On top of a robotic mower, a bright ring frames the hatch and the nose panel, and holds the dark cover beneath it down on the shell. Dimensions are in mm, x from the centreline, y rearward, z above the lawn. The cover's seat for it peaks at z 256.8 for y −12 and curves down over the nose; behind y 50 it starts at z 243.5 and falls 1.5 degrees toward the tail. The hatch's recess inside the ring runs from y −86 to 283 and is 100 to each side at y 0; a nose panel stands up through it from y −176, up to 63 to each side. Fixing is from below, through the shell at z 221, at (±106, −62), (±104, 75), (±89, 185) and (±36, 289), where the cover has 8.4 holes. Two 3.3 holes at (±76, −135) can locate the nose. No screw may show. It lives in full sun and rain, and 40,000 are made yearly.

Sun and looks decide the material: ASA keeps its colour and toughness outdoors and takes paint well. The ring is injection moulded, gated on its side edge, and painted silver.

Since no screw may show, eight bosses hang from its underside. They pass through the cover's holes and stand on the shell at z 221, where screws enter from below. The skin then lies 0.1 mm above the cover's seat. The cover is trapped, but the screws can't bend the ring.

At the nose two 3 mm pegs go through the cover and are melted over underneath.

The skin is 3.1 mm thick. Round the nose panel its face is sunk by 1.4 mm, which leaves a raised border and 1.7 mm of plastic. The panel passes through with about 0.9 mm of gap. Under the panel the ring ends in a blunt land, as a feather edge would fill badly and chip.

Thick roots would show as sinks in the bright face. The usual limit for a wall is 60% of the skin: 1.9 mm, and only 1.0 mm under the sunk face. The bosses' walls are 2.3 to 2.5 mm thick at the root. So the sunk face ends at y −75, clear of the front two, and a groove 1 mm deep and about 1.5 mm wide runs round each root in the skin's underside, with the boss's core as deep. The thickest spot there is then about 3 mm, no more than the skin itself, instead of 3.6 mm. The pegs do hang under the sunk face, where solid ones would be 3.2 mm thick; a 1.6 mm core leaves them walls of 0.9 mm at the root.

The model, in build123d:

```python
"""Trim. The silver ring. Its eight bosses pass through the cover and stand on the shell, so that the ring traps the cover without pressing on it."""

import math
from itertools import accumulate
from build123d import *

CHIN_Z = 150
LAND_Z = 221
SKIN_BASE = 125
CREST_Y, CREST_Z, CREST_HIGH, CREST_ROWS = -12, 96, 164, [(0, 181), (75, 171.5), (150, 142)]  # x, reach
DECK_Z, DECK_TILT = 248, 1.5
TRIM_PLAN = [(0, -186), (48, -182), (84, -172, "c"), (96, -151), (111, -110), (120, -55), (122, 0), (118, 52), (109, 110), (101, 170), (91, 230), (77, 268), (49, 295), (0, 304)]
FIELD_PLAN = [(0, -184), (76, -184, "c"), (86, -151), (101, -110), (108, -75, "c"), (0, -75)]  # it ends ahead of the front bosses
TRIM_THICK, FIELD_DEEP, TRIM_FOOT, TRIM_BAR = 3.2, 1.4, 151, 160
TRIM_LAND = [(33, TRIM_BAR), (47, TRIM_BAR + 3.2), (50.8, TRIM_BAR + 7)]  # x, z: a blunt land under the nose panel in place of a feather edge
TRIM_CORNER = (83, 18)
FIELD_CORNER = 10
ROOT_GROOVE, PEG_CORE = 1, 1.6  # the groove's depth and the core's diameter: they keep sinks out of the face
WELL_PLAN = [(0, -86), (86, -86, "c"), (97, -62, "c"), (100, 0), (98, 52), (88, 110), (79, 170), (70, 226), (58, 258), (35, 277), (0, 283)]
PANEL_PLAN = [(0, -176), (28, -174), (50, -169, "c"), (57, -132), (63, -80, "c"), (0, -80)]
TRIM_SCREWS = [(106, -62), (104, 75), (89, 185), (36, 289)]
TRIM_PEG = (76, -135)
HATCH_TOP = 247
HATCH_ARCH = 3000
ARCH_Y = 60
PILOT = {2.2: 1.8, 2.9: 2.3, 3.5: 2.8, 4.2: 3.4}  # cored holes for thread-forming screws


def tan(degrees):
    return math.tan(math.radians(degrees))


def polar(r, degrees):
    return r * math.cos(math.radians(degrees)), r * math.sin(math.radians(degrees))


def both(points):
    """Each point and its mirror image across x = 0."""
    return [(side * p[0], *p[1:]) for p in points for side in (1, -1)]


def closed(half):
    """An outline from its right half."""
    return [*half, *((-x, y) for x, y in half[::-1])]


def cut(*tools):
    add(list(tools), mode=Mode.SUBTRACT)


def block(x0, x1, y0, y1, z0, z1):
    return Solid.make_box(x1 - x0, y1 - y0, z1 - z0, Plane((x0, y0, z0)))


def peg(d, z0, z1, at=(0, 0), draft=0.0):
    """A round boss or core pin, d across at z0; with draft it narrows toward z1."""
    plane = Plane((*at, z0), (1, 0, 0), (0, 0, math.copysign(1, z1 - z0)))
    high = abs(z1 - z0)
    return Solid.make_cone(d / 2, d / 2 - high * tan(draft), high, plane) if draft else Solid.make_cylinder(d / 2, high, plane)


def cross_peg(d, x0, x1, y, z):
    return Solid.make_cylinder(d / 2, x1 - x0, Plane((x0, y, z), (0, 1, 0), (1, 0, 0)))


def offset_points(points, grow):
    """The corners of a polygon that runs anticlockwise, moved outward."""
    out = [Vector((b - a).Y, -(b - a).X).normalized() for a, b in zip(points, points[1:] + points[:1])]
    return [p + (a + b) * (grow / (1 + a.dot(b))) for p, a, b in zip(points, out[-1:] + out, out)]


def rounded(points, z, r=0.0, grow=0.0):
    """A polygon that runs anticlockwise, with corners of radius r, grown outward."""
    points = offset_points([Vector(x, y, z) for x, y in points], grow)
    if not r:
        return Wire.make_polygon(points)
    arcs = []
    for a, p, b in zip(points[-1:] + points, points, points[1:] + points[:1]):
        back, on = (a - p).normalized(), (b - p).normalized()
        radius, half = r + math.copysign(1, on.cross(back).Z) * grow, math.acos(back.dot(on)) / 2
        reach = radius / math.tan(half)
        arcs.append((p + back * reach, p + (back + on).normalized() * (radius / math.sin(half) - radius), p + on * reach))
    return Wire([e for arc, then in zip(arcs, arcs[1:] + arcs[:1]) for e in (Edge.make_three_point_arc(*arc), Edge.make_line(arc[2], then[0]))])


def slab(points, z0, z1, draft=0.0, r=0.0, grow=0.0):
    """That polygon raised from z0 to z1; with draft it narrows toward z1."""
    if not draft:
        return Solid.extrude(Face(rounded(points, z0, r, grow)), (0, 0, z1 - z0))
    return Solid.make_loft([rounded(points, z0, r, grow), rounded(points, z1, r, grow - abs(z1 - z0) * tan(draft))], True)


def across(profile, x0=-300, x1=300):
    """A side view of (y, z), extruded across the mower."""
    return Solid.extrude(Face(Wire.make_polygon([(x0, y, z) for y, z in profile])), (x1 - x0, 0, 0))


def hollow(outer, inner):
    """The wall between two bodies that stand on one level, open below."""
    skins = [body.faces().sort_by(lambda f: f.bounding_box(optimal=False).max.Z) for body in (outer, inner)]
    rim = Face(skins[0][0].outer_wire(), [skins[1][0].outer_wire()])
    return Solid(Shell([rim, *skins[0][1:], *skins[1][1:]]))


def outline(half, grow=0.0, z=0.0):
    """A closed curve, symmetric about x = 0, through the points of its half."""
    rows = [*half, *((-p[0], *p[1:]) for p in half[-2:0:-1])]
    first = next((k for k, p in enumerate(rows) if len(p) > 2), len(half) - 1)
    rows = rows[first:] + rows[:first]
    flat = [Vector(p[0], p[1], z) for p in rows]
    along = [0, *accumulate((b - a).length for a, b in zip(flat, flat[1:] + flat[:1]))]
    points, sharp = offset_points(flat, grow), [k for k, p in enumerate(rows) if len(p) > 2]
    if not sharp:
        return Wire([Edge.make_spline(points, periodic=True, parameters=list(range(len(rows) + 1)))])
    runs = [((points + points[:1])[a:b + 1], along[a:b + 1]) for a, b in zip(sharp, sharp[1:] + [len(rows)])]
    straight = lambda run: all((p - run[0]).cross(run[-1] - run[0]).length < 1e-6 for p in run)
    return Wire([Edge.make_line(run[0], run[-1]) if straight(run) else Edge.make_spline(run, parameters=at) for run, at in runs])


def prism(half, z0, z1, grow=0.0, draft=0.0):
    """That curve raised from z0 to z1; with draft it narrows toward z1."""
    return Solid.make_loft([outline(half, grow, z0), outline(half, grow - abs(z1 - z0) * tan(draft), z1)], True)


def crest(d):
    """The crown of the nose: arches that shorten toward the sides."""
    def arch(x, reach):
        points = [Vector(x, CREST_Y + polar(reach + d, a)[0], CREST_Z + polar(CREST_HIGH + d, a)[1]) for a in range(0, 181, 20)]
        return Wire([Edge.make_spline(points, parameters=list(range(len(points)))), Edge.make_line(points[-1], points[0])])
    return Solid.make_loft([arch(x, reach) for x, reach in [*((-x, reach) for x, reach in CREST_ROWS[:0:-1]), *CREST_ROWS]])


def deck(d):
    return across([(0, 100), (380, 100), (380, DECK_Z + d - 380 * tan(DECK_TILT)), (0, DECK_Z + d)], -200, 200)


def boss(d, z, at):
    """A screw boss that hangs from the skin down to z, cored up to the skin."""
    return peg(d, z, z + 45, at, -0.6) - peg(PILOT[3.5], z, z + 45, at, 0.52)


def round_foot(body, r):
    """Rounds the two sides of its underside."""
    return body.fillet(r, [e for e in body.faces().sort_by(Axis.Z)[0].edges() if abs((e @ 0.5).X) > 1])


def arch(d):
    """The hatch's top: a shallow arch from front to back."""
    return cross_peg(2 * (HATCH_ARCH + d), -90, 90, ARCH_Y, HATCH_TOP - HATCH_ARCH).rotate(Axis((0, ARCH_Y, HATCH_TOP - HATCH_ARCH), (1, 0, 0)), -90)


stock = block(-135, 135, -220, 330, SKIN_BASE, 300)
with BuildPart() as outer:
    add([crest(0), deck(0)])
    add(stock, mode=Mode.INTERSECT)
    cut(round_foot(prism(FIELD_PLAN, TRIM_BAR, 275, 0, -0.6), FIELD_CORNER) - crest(-FIELD_DEEP))
with BuildPart() as room:
    add([crest(0.1 - TRIM_THICK), deck(0.1 - TRIM_THICK)])
    add(block(-132, 132, -220, 327, SKIN_BASE, 300), mode=Mode.INTERSECT)
    add([peg(10.8, LAND_Z, 275, p, 0.6) & (crest if p[1] < 0 else deck)(0.1 + ROOT_GROOVE - TRIM_THICK) for p in both(TRIM_SCREWS)])  # grooves round the bosses' roots; the cores go as deep
    cut(*(boss(6.8, LAND_Z, p) for p in both(TRIM_SCREWS)), *(peg(3, 196, 240, p, -0.6) - peg(PEG_CORE, 196, 240, p, 0.5) for p in both([TRIM_PEG])))
with BuildPart() as trim:
    add(hollow(outer.part, room.part))
    add(prism(TRIM_PLAN, TRIM_FOOT - 1, 275, 0.7, 0.6), mode=Mode.INTERSECT)
    add(Rot(90, 0, 0) * slab(closed([(TRIM_CORNER[0], TRIM_FOOT), (TRIM_CORNER[0] + 80, TRIM_FOOT + 150)]), -340, 230, r=TRIM_CORNER[1]), mode=Mode.INTERSECT)
    cut(prism(WELL_PLAN, 200, 275, -1.5, -0.6))
    cut(prism(PANEL_PLAN, 275, CHIN_Z, 0.2, -0.6))
    cut(Rot(90, 0, 0) * slab(closed(TRIM_LAND), 160, 190))

result = trim.part
```
